This is the folding blade for the drone's clockwise rotors, seen from above. Two rotors with two blades each, at 200 drones, makes 800 a year.

Origin on the blade's pivot, 37 mm from the shaft. The tip may reach 465 mm from the shaft. The hub's jaws leave 9.3 mm of height between two acetal washers of 24 mm outside. The pivot is a fixed steel bush of 12 mm. The hub's solid block ends 14 mm inward of the pivot and should stop the blade at 90 degrees to each side.

A rotor lifts 106 N at about 2,475 rpm in hover and must reach 200 N at 3,400 rpm. Expect spin to pull a blade of this size outward with about 2.2 kN. It works wet, all day. Crews treat blades as spares, so they must be cheap and alike.

Cheap, alike and 800 a year means a moulding. I choose nylon with 30% glass, tough enough for site use, and design for its lower strength when wet.

The root is 9 mm thick with a 12.2 mm bore, and its shoulders stand 14 mm either side of the centre line, so they meet the hub's block at 90 degrees each way. It runs into the neck on a ramp, without a step. The neck carries both lift and the 2.2 kN, so it stays deep. Solid plastic that thick would shrink into voids, so four slots about 1.5 mm wide are cored from below, between and beside three ribs, and open into pockets further out, where the load falls.

Seen from above, the blade is widest, 72 mm, about 95 mm from the pivot, and the section thins to 1.8 mm at the tip. The tip stands about 19 mm high, so that spin pulls against the lift and relieves the neck. A small flat along each edge gives the mould its parting line. A soaked sample must be spun to overspeed.

The model, in build123d:

```python
"""Blade CW."""

import math
from build123d import *

PIVOT = 37
BLOCK_HALF = 23
ROOT_T = 9
BUSH_D = 12
BLADE_ROOT_R, BLADE_NECK, BLADE_RAMP = 12, 18, (12, 3)  # the root runs into the neck on a ramp (length, fall), with no step
BLADE_ROWS = [  # from the pivot: x, then y and z of the leading edge, y and z of the trailing edge, and the thickness. The tip rises so that spin takes the thrust's moment off the neck
    (16, 13.5, 0, -13.5, 0, 8.8), (34, 16, 2, -21, -4, 8.4), (58, 23, 8, -39, -11, 7), (95, 27, 12, -45, -13, 5.4),
    (150, 25, 14, -40, -6, 4.4), (220, 21, 16, -32, 2, 4), (300, 16, 18, -25, 9, 3.4), (370, 11, 20, -19, 14.5, 2.7),
    (408, 6, 20.5, -16, 17.3, 2.2), (423, -2, 20, -14, 18.2, 1.8),
]
BLADE_LANDS = [8.5, 6.5, 1.5] + [1] * (len(BLADE_ROWS) - 3)  # the edges thicken into the neck, which keeps the root's full section
BLADE_CAMBERS = [0, 0.01] + [0.04] * (len(BLADE_ROWS) - 2)  # of the chord
BLADE_SKIN, BLADE_RIBS, BLADE_RIB_PITCH, BLADE_CORE_Z = 3.4, 3, 5.8, 16
BLADE_RIB = [(0, 4), (40, 4), (70, 2.2), (150, 2.2)]  # x and width: through the neck the ribs leave only narrow slots
BLADE_CORE = [(5, -9.6), (26, -9.6), (58, -29), (95, -27), (145, -14), (145, 12), (95, 20), (58, 19), (30, 9.6), (5, 9.6)]
UP = (0, 0, 1)
HANG = (Align.CENTER, Align.CENTER, Align.MAX)


def at(x, y, z, way=UP):
    """A place whose z axis points along way."""
    return Location(Plane((x, y, z), x_dir=(0, 1, 0) if abs(way[0]) > 0.99 else Vector(0, 1, 0).cross(Vector(way)) if way[0] else (1, 0, 0), z_dir=way))


def outline(points, plane=Plane.XY):
    """A face inside the points; a third number rounds that corner."""
    with BuildSketch(mode=Mode.PRIVATE) as sketch:
        Polygon(*[p[:2] for p in points], align=None)
        for x, y, radius in (p for p in points if len(p) == 3):
            fillet(sketch.vertices().sort_by_distance((x, y, 0))[0], radius)
    face = sketch.sketch.face()
    return plane * (face if face.normal_at().Z > 0 else -face)


def bore(places, d, depth):
    """Holes that go in from each place, against its z axis."""
    with Locations(*places):
        Cylinder(d / 2, depth, align=HANG, mode=Mode.SUBTRACT)


def blade_section(row, land, camber, hand):
    """A cambered aerofoil with a small land at each edge, where the mould parts."""
    x, y0, z0, y1, z1, thick = row
    shape = [(0, 0), (0.08, 0.6), (0.3, 1), (0.6, 0.75), (1, 0)]
    face = lambda side: [Vector(x, hand * (y0 + (y1 - y0) * t), z0 + (z1 - z0) * t + 4 * t * (1 - t) * camber * (y0 - y1) + side * (land + h * (thick - land)) / 2) for t, h in shape]
    upper, lower = face(1), face(-1)
    curve = lambda points: Edge.make_spline(points, parameters=[math.sqrt(t) for t, _ in shape])
    return Wire([curve(upper), Edge.make_line(upper[-1], lower[-1]), curve(lower), Edge.make_line(lower[0], upper[0])])


def blade(hand):
    half = PIVOT - BLOCK_HALF  # the root's shoulders meet the hub's block at a right angle each way
    end, fall = BLADE_NECK + BLADE_RAMP[0], BLADE_RAMP[1]
    rib = outline([(x, -w / 2) for x, w in BLADE_RIB] + [(x, w / 2) for x, w in reversed(BLADE_RIB)])
    with BuildPart() as part:
        with BuildSketch() as root:
            Circle(BLADE_ROOT_R)
            add(outline([(0, BLADE_ROOT_R), (0, -BLADE_ROOT_R), (8, -half), (BLADE_NECK, -half), (end, fall - half), (end, half - fall), (BLADE_NECK, half), (8, half)]))
        extrude(amount=ROOT_T / 2, both=True, taper=1)
        with BuildSketch(Plane.XZ):  # the ramp, above and below
            add(outline([(BLADE_NECK, ROOT_T / 2), (end, ROOT_T / 2 - fall), (end, ROOT_T / 2)]))
            mirror(about=Plane.XZ)
        extrude(amount=half, both=True, mode=Mode.SUBTRACT)
        add(Solid.make_loft([blade_section(*row, hand) for row in zip(BLADE_ROWS, BLADE_LANDS, BLADE_CAMBERS)]))
        with BuildSketch(Plane.XY.offset(-BLADE_CORE_Z)) as cores:  # the deep neck is cored from below, between ribs
            add(outline(BLADE_CORE))
            Circle(BUSH_D / 2 + 3, mode=Mode.SUBTRACT)
            with GridLocations(0, BLADE_RIB_PITCH, 1, BLADE_RIBS):
                add(rib, mode=Mode.SUBTRACT)
            fillet(cores.vertices(), 0.8)
        add(extrude(amount=2 * BLADE_CORE_Z, taper=0.6, mode=Mode.PRIVATE) & Pos(0, 0, -BLADE_SKIN) * part.part, mode=Mode.SUBTRACT)
        bore([at(0, 0, ROOT_T / 2)], BUSH_D + 0.2, ROOT_T)
    return part.part


result = mirror(blade(1), Plane.XZ)
```
